Over each roller brush of a panel-washing robot goes a cover that stops thrown water and carries the spray line; 600 are needed a year. From the centre of the head's beam, u outward and w up, the beam's top is a flat 20 mm wide at w 20, 1,130 mm long, with M5 fixings at u 0 every 274 mm from the middle, and the brush is 130 mm in diameter about u 87, w 0. At work the whole head is tipped 11 to 13°, outer side down. Six nozzles with M10 stems stand 208 mm apart, symmetrical about the middle, and must wet the glass just outside the brush, and four M4 tube clips sit 20 mm inward of the tube at ±208 and ±416 mm; nothing may pass u 200. The tube's axis is 9.5 mm above the face that a nozzle's shoulder seats on, and the stem reaches 11.5 mm below that face.

The hood has to follow a cylinder, and at this volume a few straight bends in sheet do it more cheaply than a formed curve. I use 1.5 mm 5052, laser cut, bent and powder coated.

A strip lies on the beam with five 5.5 mm holes. Three facets then climb round the brush to a flat top at w 73. The closest facet is about 7 mm from the bristles and the top is 8 mm above them, so the cover stays low without rubbing.

Above the brush's outer edge, at u 150, the last 28 mm turn up by 12°. The nozzles go through this lip in 10.5 mm holes, 13 mm from the crease. There their stems clear the bristles, and the slope points them 12° outward from the head's w. That makes up for the head's tilt at work, so the water falls almost straight down and lands about 25 mm ahead of the brush and not in it. The bend also stiffens the long free edge. The clips' clinch nuts sit in the flat top, where their feet lie level.

The part in CadQuery (millimetres):

```python
"""Hood."""

import cadquery as cq

CLEAR = {3: 3.4, 4: 4.5, 5: 5.5, 6: 6.6, 8: 8.4}
CLINCH = {3: (4.2, 6.3, 1.5), 4: (5.4, 7.9, 2), 6: (8.7, 11, 4)}  # shank, body, height
BEAM_L = 1130
HOOD_T, HOOD_R = 1.5, 2
HOOD_CREASE, HOOD_LIP, HOOD_LIP_ANGLE = (150, 73), 28, 12  # the outer strip is turned up, and carries the spray line
HOOD_LIP_PLACE = cq.Location((HOOD_CREASE[0], 0, HOOD_CREASE[1]), (0, -HOOD_LIP_ANGLE, 0))
HOOD_EDGE = (HOOD_LIP_PLACE * cq.Location((HOOD_LIP, 0, 0))).toTuple()[0]
HOOD_LINE = [(-10, 20), (13, 20), (30, 46), (49, 63), (72, HOOD_CREASE[1]), HOOD_CREASE, (HOOD_EDGE[0], HOOD_EDGE[2])]  # underside
HOOD_TOP = HOOD_CREASE[1] + HOOD_T
HOOD_SCREWS = [k * 274 for k in range(-2, 3)]
SPRAY_AT = 13
SPRAY_H = 9.5
SPRAY_PLACE = HOOD_LIP_PLACE * cq.Location((SPRAY_AT, 0, HOOD_T + SPRAY_H))
SPRAY_U = SPRAY_PLACE.toTuple()[0][0]
NOZZLE_PITCH = 208
NOZZLE_STEM = 10
NOZZLES_Y = [(k - 2.5) * NOZZLE_PITCH for k in range(6)]
CLIPS_Y = [k * NOZZLE_PITCH for k in (-2, -1, 1, 2)]
CLIP_REACH = 20


def bent_strip(points, t, r):
    """The section of a sheet that lies to the left of points, bent with inside radius r."""
    turns = [(b[0] - a[0]) * (c[1] - b[1]) - (b[1] - a[1]) * (c[0] - b[0]) for a, b, c in zip(points, points[1:], points[2:])]
    corners = [cq.Vector(*p) for p in points]
    along = [(b - a).normalized() for a, b in zip(corners, corners[1:])]
    lefts = [cq.Vector(-d.y, d.x) for d in along]
    other = [p + (m + n) * (t / (1 + m.dot(n))) for p, m, n in zip(corners, lefts[:1] + lefts, lefts + lefts[-1:])]
    sketch = cq.Sketch().polygon(corners + other[::-1] + corners[:1])
    for turn, corner, across in zip(turns, corners[1:], other[1:]):
        for point, radius in ((corner, r + t * (turn > 0)), (across, r + t * (turn < 0))):
            sketch = sketch.reset().vertices(cq.selectors.NearestToPointSelector(point.toTuple())).fillet(radius)
    return sketch.reset()


hood = cq.Workplane("XZ").placeSketch(bent_strip(HOOD_LINE, HOOD_T, HOOD_R)).extrude(BEAM_L / 2, both=True)

screw_holes = (
    cq.Workplane("XY")
    .pushPoints([(0, y) for y in HOOD_SCREWS])
    .circle(CLEAR[5] / 2)
    .extrude(HOOD_TOP, both=True)
)
clip_holes = (
    cq.Workplane("XY")
    .pushPoints([(SPRAY_U - CLIP_REACH, y) for y in CLIPS_Y])
    .circle(CLINCH[4][0] / 2)
    .extrude(HOOD_TOP, both=True)
)
nozzle_holes = (
    cq.Workplane(cq.Plane(HOOD_LIP_PLACE))
    .pushPoints([(SPRAY_AT, y) for y in NOZZLES_Y])
    .circle((NOZZLE_STEM + 0.5) / 2)
    .extrude(2 * HOOD_T, both=True)
)

result = hood.cut(screw_holes).cut(clip_holes).cut(nozzle_holes)
```
